A micro servo swings the thumb of a prosthetic hand through a pair of gears. This is the gear on the servo. Distances run along the shaft from the seat at the root of the servo's spline.

1. Spline: 15 teeth, 4.0 mm over the tips, 3.6 mm at the roots, 3 mm long, with an M2 thread in its end.
2. The thumb's gear is nylon, part of a 16-tooth wheel of module 1.25 with a 25° pressure angle. Its axis is 16.25 mm away, and its teeth lie from 4.7 to 11.2 mm.
3. A half bearing of 7.2 mm bore can support this part from 0.3 to 4.2 mm.
4. Nothing may stand out past 11.2 mm.
5. Servo stall: 0.36 N m, in both directions.
6. No lubrication.
7. 50 a year.

The axis distance and the 16-tooth wheel leave ten teeth for this gear. Stall puts 0.36 N m / 6.25 mm = 58 N on a tooth, so the teeth use the full 6.5 mm width of the mating gear. They are thinned for 0.1 mm of backlash.

The blank is turned and the teeth are hobbed, in brass C360, which cuts cleanly and runs dry against nylon. The spline socket is broached, 3.1 mm deep for a 3 mm spline, so the gear sits on the servo's seat and not on the spline's end.

The tooth force would bend the servo's small shaft. A 7 mm hub next to the teeth therefore runs in the half bearing with 0.1 mm of play all round.

An M2 screw holds the gear through a 2 mm web. Its head lies in a 4.5 mm bore, 4.2 mm deep, so nothing stands out past the teeth, and 2.4 mm of wall is left under the tooth roots.

The model, in CadQuery:

```python
"""Pinion."""

from math import acos, cos, degrees, radians, sin, tan
import cadquery as cq

PLAY = 0.3
LEAD_IN = 0.3
SHELF = 3.2
SPLINE_D, SPLINE_ROOT, SPLINE_TEETH, SPLINE_L, SPLINE_SEAT = 4, 3.6, 15, 3, 0.3
MODULE = 1.25
PRESSURE_ANGLE = 25
PINION_TEETH = 10
BACKLASH = 0.1
FACE = 6.5
SWING_SERVO_Z = 15
GEAR_Z = SHELF + PLAY
PINION_HUB_D, PINION_WEB, HORN_SCREW_D, HORN_HEAD_D = 7, (5, 7), 2.2, 4.5
PINION_L = SWING_SERVO_Z - SPLINE_SEAT - GEAR_Z


def turned(p, angle):
    c, s = cos(radians(angle)), sin(radians(angle))
    return (p[0] * c - p[1] * s, p[0] * s + p[1] * c)


def teeth(plane, count, backlash):
    """Involute teeth with round roots."""
    pitch = MODULE * count / 2
    base, root, tip = pitch * cos(radians(PRESSURE_ANGLE)), pitch - 1.25 * MODULE, pitch + MODULE
    roll = lambda r: degrees(tan(acos(min(base / r, 1))) - acos(min(base / r, 1)))
    thick = 90 / count - degrees(backlash / 2 / pitch) + roll(pitch)
    radii = [base + (tip - base) * (k / 5) ** 1.5 for k in range(6)]
    low = root - (base - root) / 3
    for a in (360 * k / count for k in range(count)):
        rise, fall = ([turned((r, 0), a + way * (thick - roll(r))) for r in radii] for way in (-1, 1))
        gap = [
            turned((r, 0), a - angle)
            for r, angle in ((base, 360 / count - thick), (low, 360 / count - thick), (low, thick), (base, thick))
        ]
        plane = (
            plane.bezier(gap)
            .spline(rise)
            .threePointArc(turned((tip, 0), a), fall[-1])
            .spline(fall[::-1])
        )
    return plane.close()


def spline_corners(over=0):
    """The servos' 15-tooth output spline."""
    return [turned((((SPLINE_D, SPLINE_ROOT)[k % 2] + over) / 2, 0), 180 * k / SPLINE_TEETH) for k in range(2 * SPLINE_TEETH)]


def spline_socket(floor):
    return (
        cq.Workplane("XY")
        .circle(SPLINE_ROOT / 2)
        .extrude(floor)
        .union(cq.Workplane("XY").polyline(spline_corners(0.02)).close().extrude(SPLINE_L + 0.1))
    )


hub = cq.Workplane("XY").circle(PINION_HUB_D / 2).extrude(PINION_L).faces("<Z").edges().chamfer(LEAD_IN)
gear = teeth(cq.Workplane("XY", origin=(0, 0, PINION_L - FACE)), PINION_TEETH, BACKLASH).extrude(FACE)

result = (
    hub.union(gear)
    .cut(spline_socket(PINION_WEB[0]))
    .faces(">Z")
    .workplane(origin=(0, 0, 0))
    .cboreHole(HORN_SCREW_D, HORN_HEAD_D, PINION_L - PINION_WEB[1])
)
```
